Each laser head of a measuring tool swivels on a ball. This part is the ball and the stem that joins it to the head.

- Datum: the ball's centre. Ball diameter 16 mm, gripped by two aluminium cones that touch it 3.4 mm above and below the centre. Once the head is aimed, three M4 steel set screws in the clamp are tightened against the ball, their axes 2.5 mm above the centre.
- The clamp's floor lies 8.5 mm below the centre. Its top, 9 mm above, has an opening that narrows to 14 mm; the stem goes through it from below.
- The stem must be free to lean 15° in that opening, which is 17 mm wide at the top.
- The head's flat foot lies 23.1 mm above the centre, with an M6 thread 11 deep.
- The head is screwed on by turning this part with a spanner, with the clamp slack.
- A knock of 80 N may act sideways, 138 mm above the centre.
- 1,200 a year, for dry rooms.

All but the two spanner flats is round, so it is turned from bar in one chucking, thread outward, and a driven cutter mills the flats before it is cut off. That keeps ball and stem on one axis. Free-cutting steel suits this and is harder than an aluminium clamp, so the cones leave the ball its form; the set screws' points may mark it.

A knock bends the neck most. It is 8 mm thick, and 131 mm below the knock it sees 80 × 131 / 50.3 = 208 MPa, which the drawn steel bears. A thicker neck would cost swivel.

Above it the stem widens to a 12 mm collar, small enough for the 14 mm opening. The collar gives the head a broad shoulder to sit on, so the M6 thread works mainly in tension. Two flats, 10 mm apart, take the spanner.

The threaded end is 9 mm long with a relief at its root, so the shoulder seats fully. The ball ends in a 7 mm flat, where it is cut from the bar, 1.3 mm clear of the clamp's floor when the stem is upright and 0.6 mm when it leans 15°.

The model, in CadQuery:

```python
"""Ball stud."""

from math import cos, radians, sin, sqrt
import cadquery as cq

DISC_THICK = 7
POST_LENGTH = 57
CARRIER_THICK = 10
LENS_Z = 230.5
BEAM_TILT = 10
HEAD_BACK = -115
BALL_D = 16
BALL_Z = 16
STUD_NECK = 8
STUD_COLLAR = 12
STUD_X = -26
STUD_THREAD = 9
STUD_FLATS = 10
CARRIER_Z = DISC_THICK + POST_LENGTH
BALL_W = (CARRIER_Z + CARRIER_THICK + BALL_Z - LENS_Z - STUD_X * sin(radians(BEAM_TILT))) / cos(radians(BEAM_TILT))
STUD_LENGTH = HEAD_BACK - BALL_W
THREAD_RELIEF = (2, 0.7)  # width and depth
STUD_COLLAR_LENGTH, BALL_FLAT_R = 6, 3.5
STUD_NECK_Z, BALL_FLAT_Z = sqrt(BALL_D ** 2 - STUD_NECK ** 2) / 2, -sqrt(BALL_D ** 2 / 4 - BALL_FLAT_R ** 2)
STUD_COLLAR_Z, STUD_TIP, STUD_ROOT = STUD_LENGTH - STUD_COLLAR_LENGTH, STUD_LENGTH + STUD_THREAD, 6 / 2 - THREAD_RELIEF[1]
STUD_SHANK = [(STUD_NECK / 2, STUD_NECK_Z), (STUD_NECK / 2, STUD_COLLAR_Z - 2), (STUD_COLLAR / 2, STUD_COLLAR_Z), (STUD_COLLAR / 2, STUD_LENGTH), (STUD_ROOT, STUD_LENGTH),
              (STUD_ROOT, STUD_LENGTH + THREAD_RELIEF[0]), (6 / 2, STUD_LENGTH + THREAD_RELIEF[0]), (6 / 2, STUD_TIP - THREAD_RELIEF[1]), (STUD_ROOT, STUD_TIP), (0, STUD_TIP)]

part = (
    cq.Workplane("XZ")
    .moveTo(BALL_FLAT_R, BALL_FLAT_Z)
    .threePointArc((BALL_D / 2, 0), STUD_SHANK[0])
    .polyline([*STUD_SHANK[1:], (0, BALL_FLAT_Z)], includeCurrent=True)
    .close()
    .revolve(360, (0, 0), (0, 1))
)
flats = (
    cq.Workplane("XY", origin=(0, 0, STUD_COLLAR_Z - 2))
    .rarray(STUD_FLATS + 4, 1, 2, 1)
    .rect(4, STUD_COLLAR)
    .extrude(STUD_COLLAR_LENGTH + 2)
)

result = part.cut(flats)
```
